Connect a turning shaft to the plate that holds a lidar, on a scanner flown in rain.

Heights run outward from the scanner's fixed face, along the shaft's axis. On that face stands a fixed flange, 57 mm across, with screw heads that reach a height of 5.5 mm and 27.8 mm from the axis. The shaft ends in a 36 mm flange at height 16, with a 15.96 mm pilot, 2 mm long, and four M3 threads on a 14.5 mm radius. The lidar's plate is flat, 48 mm wide, parallel to the axis and 34 mm from it; it takes four M3 screws from outside. The lidar itself, a 95 mm cylinder, begins at height 23.5. Only its socket, 11 mm wide, juts lower, to height 18.3; it lies 21 to 31 mm from the axis, on the plate's side, and opens toward the axis.

A cable comes out of the hollow shaft and has to reach this socket without being pinched.

The lidar weighs 0.8 kg, with its centre at height 71; landings reach 5 g. One per scanner, 200 a year.

The part must reach over a fixed flange and still hold a plate beside it. A hollow drum with a flat foot does both. With one flat side it isn't a turning job, so it is milled from 6061 plate and painted.

The drum is 64 mm across and runs from height 1 to 22, which leaves 1 mm to the scanner and 1.5 mm to the lidar's cylinder. Its 59 mm bore passes 1.7 mm outside the fixed screw heads. The floor is 6 mm thick and centred by a 16 mm hole; the four M3 screws are countersunk into it.

The foot is 48 mm wide, with M3 threads at ±17 mm and at heights 7 and 16. In a 5 g landing the lidar's 39 N acts 64 mm from the pair at height 7. Over 9 mm that makes 280 N on the other pair, or 140 N per screw.

A groove, 12 mm wide and 4 mm deep, leads the cable from the centre to the foot. The lidar's socket sits in it, with 0.5 mm on either side and 0.3 mm to the groove's floor. Rain can reach it, so the plug needs potting.

CAD program (CadQuery, mm):

```python
"""Neck drum."""

from math import atan2, cos, degrees, radians, sin
import cadquery as cq


def polar(r, angle):
    return r * cos(radians(angle)), r * sin(radians(angle))


def both(points):
    """Each point and its mirror image in x."""
    return [(side * p[0], *p[1:]) for p in points for side in SIDES]


SIDES = (1, -1)
PITCH = {3: 0.5}
M3_CLEAR = 3.4
M3_SINK = 6.8
CRADLE_Y = -34
DRUM_R, DRUM_BORE_R, DRUM_Z, DRUM_FLOOR_Z, DRUM_PILOT_D, DRUM_FOOT_HALF_W = 32, 29.5, (1, 22), 16, 16, 24
CRADLE_SCREWS = both([(17, 7), (17, 16)])
WIRE_GROOVE = (12, 4)
DRUM_EDGE_R = 3


def tapped_hole(d, depth):
    """Cutter for a tapped hole that starts at the origin and runs along +y."""
    pilot, drilled = d - PITCH[d], depth + 2 * PITCH[d]
    return (
        cq.Workplane("XY")
        .polyline([
            (0, 0),
            (d / 2, 0),
            (d / 2, depth),
            (pilot / 2, depth),
            (pilot / 2, drilled),
            (0, drilled + 0.3 * pilot),
        ])
        .close()
        .revolve(360, (0, 0), (0, 1))
    )


# The side of the foot runs towards the rim at -14 degrees and meets the circle just below it
rim_x, rim_y = polar(DRUM_R, -14)
lean = degrees(atan2(rim_x - DRUM_FOOT_HALF_W, rim_y - CRADLE_Y))
join_x, join_y = polar(DRUM_R, 14 - 2 * lean)

drum = (
    cq.Workplane("XY", origin=(0, 0, DRUM_Z[0]))
    .moveTo(DRUM_FOOT_HALF_W, CRADLE_Y)
    .lineTo(join_x, join_y)
    .threePointArc((0, DRUM_R), (-join_x, join_y))
    .lineTo(-DRUM_FOOT_HALF_W, CRADLE_Y)
    .close()
    .extrude(DRUM_Z[1] - DRUM_Z[0])
    .faces(">Z")
    .edges()
    .fillet(DRUM_EDGE_R)
)

drum = drum.cut(cq.Workplane("XY").circle(DRUM_BORE_R).extrude(DRUM_FLOOR_Z))
drum = drum.cut(cq.Workplane("XY").circle(DRUM_PILOT_D / 2).extrude(DRUM_Z[1]))

groove_length = 8 - CRADLE_Y
drum = drum.cut(
    cq.Workplane("XY", origin=(0, -groove_length / 2, DRUM_Z[1]))
    .rect(WIRE_GROOVE[0], groove_length)
    .extrude(-WIRE_GROOVE[1])
)

drum = (
    drum.copyWorkplane(cq.Workplane("XY", origin=(0, 0, DRUM_Z[1])))
    .polarArray(14.5, 45, 360, 4)
    .cskHole(M3_CLEAR, M3_SINK, 90, depth=7)
)

for x, z in CRADLE_SCREWS:
    drum = drum.cut(tapped_hole(3, 6.5).translate((x, CRADLE_Y, z)))

result = drum
```
